A sliding module is held in its bay by this spring latch, which a thumb must release with less than 25 N. Take x from the leading end of the module's case, y inward from the outside of its left wall, and z from the latch's mid-height. The wall is 0.8 thick, ends at x 190.5, and has 2.5 rivets at x/z 127/-1.5 and 142/1.5 and windows at x 174-183.5, 2.6 high at z ±7; through these the latch must stand 2 to 3 mm proud, ride in by itself on insertion and hold square against the bay at x 183. A thumb pad, pressed at x 210.6, has a slot 1.1 × 15.9 and 10.7 deep, centred on y 6.2 and opening at x 201.6, with a window at x 204.9-209.2, z ±2.3 to lock into; a panel at x 190 lets the latch through within z ±8.6 and stops it at y 6.4. We need 100,000 a year.

One strip of stainless 420, 1 mm thick and 15.6 wide, is spring, hooks and pad carrier together. It is stamped in a progressive die and then hardened, because at the stop the section beside the rivet hole sees about 680 MPa (21.5 N × 68.6 mm / 2.17 mm³), preload included.

Bringing the hooks flush takes about 17 N at the pad, 2 N of it preload; the stop is reached at 21.5 N. The blade is cranked off the wall after the rivets and leans back, so it comes to rest against the wall's end. With a lean of 1° it would only touch there, with no preload; the free blade therefore leans 1.7°, which would take it 0.5 mm past the wall's inner face. The program draws the leaf free. Once it is riveted on, the wall's end holds the blade back to about 1°, and this brings the hooks and the pad to the places given below.

Two hooks are bent out from the edges, 2.5 mm proud. A ramp of about 20° leads in, a 1.5 mm land follows, and the back is square. Slots beside each hook free its bend.

Beyond the wall the strip steps inward to y 6.2 and ends in a tongue for the pad. A lanced barb there rises about 0.5 mm and snaps into the pad's window.

The part in FreeCAD (millimetres):

```python
"""Latch leaf."""

import math
import FreeCAD as App
import Part
from FreeCAD import Vector

T = 0.8  # galvanised sheet
SHORT = 190.5
RIVET_SINK = (2.6, 3.7, 90)
LEAF_T, LEAF_R, LEAF_W, LEAF_Z = 1, 1.5, 15.6, 19
LEAF_START, LEAF_ROOT, LEAF_CRANK, LEAF_TURN = 122, 146.5, 4, 200
LEAF_LEAN, LEAF_PRESS = 1, 0.7  # degrees: at rest on the wall's end; further when free, for preload
LEAF_RIVETS = [(127, LEAF_Z - 1.5), (142, LEAF_Z + 1.5)]
HOOK_X, HOOK_PROUD, HOOK_LAND = (174.5, 183), 2.5, 1.5
PAD_X = 201.6
PAD_Y = 6.2
TONGUE = 10.6
BARB_X = 205
BARB = 4
BARB_RISE = 7.5

ORIGIN, Z_AXIS = Vector(0, 0, 0), Vector(0, 0, 1)


def bent(plane, path, width, t, r):
    """Sheet whose middle follows path, width long along the plane's normal."""
    points = [Vector(x, y, 0) for x, y in path]
    along = [(b - a).normalize() for a, b in zip(points, points[1:])]
    across = [Vector(-d.y, d.x, 0) for d in along]
    left, right, bends = [], [], []
    for point, a, b in zip(points, across[:1] + across, across + across[-1:]):
        for face, s in ((left, 1), (right, -1)):
            corner = point + (a + b) * (s * t / 2 / (1 + a.dot(b)))
            turn = s * a.cross(b).z
            face.append(corner)
            if abs(turn) > 1e-6:
                bends.append((corner, r + t if turn < 0 else r))
    outline = Part.makePolygon(right + left[::-1] + right[:1])
    strip = Part.Face(outline).extrude(Vector(0, 0, width))
    for corner, radius in bends:
        middle = corner + Vector(0, 0, width / 2)
        edge = min(strip.Edges, key=lambda e: e.CenterOfMass.distanceToPoint(middle))
        strip = strip.makeFillet(radius, [edge])
    strip.Placement = plane
    return strip


def on_blade(body):
    """Move a body from the blade's own frame to its place on the leaning blade."""
    return body.rotated(ORIGIN, Z_AXIS, -LEAF_LEAN - LEAF_PRESS).translated(Vector(SHORT, end, 0))


y, edge, lean = T + LEAF_T / 2, LEAF_W / 2, math.tan(math.radians(LEAF_LEAN))
# the leaf is drawn free: all beyond the crank lies further out than when the wall's end holds it
crank = LEAF_ROOT + LEAF_CRANK
free, press = math.tan(math.radians(LEAF_LEAN + LEAF_PRESS)), math.tan(math.radians(LEAF_PRESS))
end = y - (SHORT - crank) * (free - lean)  # middle of the free blade at the wall's end
blade = [(x, end + (SHORT - x) * free) for x in (crank, LEAF_TURN)]
tongue = [(x, PAD_Y - (x - crank) * press) for x in (LEAF_TURN, PAD_X + TONGUE)]
path = [(LEAF_START, y), (LEAF_ROOT, y), *blade, *tongue]
x0, x1, tip = HOOK_X[0] - SHORT, HOOK_X[1] - SHORT, -y - HOOK_PROUD - (SHORT - HOOK_X[1]) * lean

# a ramp of 20 degrees leads in; the square back catches the bay's wall
corners = [
    Vector(x0, -1.5 * LEAF_T, 0),
    Vector(x0, tip, 0),
    Vector(x1 - HOOK_LAND, tip, 0),
]
ramp = Part.Face(Part.makePolygon(corners + corners[:1])).extrude(Vector(0, 0, edge))
hook = bent(
    App.Placement(Vector(x0, 0, 0), App.Rotation(Vector(1, 1, 1), 120)),  # YZ plane
    [(0, edge - 4), (0, edge - LEAF_T / 2), (tip, edge - LEAF_T / 2)],
    x1 - x0,
    LEAF_T,
    LEAF_R,
).cut(ramp)

z0, z1 = edge - LEAF_R - LEAF_T - 0.6, edge + 2
window = Part.makeBox(x1 - x0 + 2 * 1.3, 2 * T, z1 - z0, Vector(x0 - 1.3, LEAF_T - 2 * T, z0))
window = window.makeFillet(0.5, [e for e in window.Edges if e.BoundBox.YLength > T])

rivets = [
    Part.makeCylinder(RIVET_SINK[0] / 2, LEAF_T, Vector(x, T, z - LEAF_Z), Vector(0, 1, 0))
    for x, z in LEAF_RIVETS
]

# lanced barb that holds the pad
barb = Part.makeBox(BARB, LEAF_T, BARB, Vector(-BARB, -LEAF_T / 2, -BARB / 2))
barb = barb.rotated(ORIGIN, Z_AXIS, -LEAF_PRESS)  # in line with the free tongue
barb_root = Vector(BARB_X + BARB, PAD_Y - (BARB_X + BARB - crank) * press, 0)

leaf = bent(App.Placement(Vector(0, 0, -edge), App.Rotation()), path, LEAF_W, LEAF_T, LEAF_R)
for body in (window, window.mirror(ORIGIN, Z_AXIS)):
    leaf = leaf.cut(on_blade(body))
for body in (hook, hook.mirror(ORIGIN, Z_AXIS)):
    leaf = leaf.fuse(on_blade(body))
for rivet in rivets:
    leaf = leaf.cut(rivet)
leaf = leaf.cut(barb.translated(barb_root))
leaf = leaf.fuse(barb.rotated(ORIGIN, Z_AXIS, -BARB_RISE).translated(barb_root))

result = leaf.removeSplitter()
Part.show(result)
```
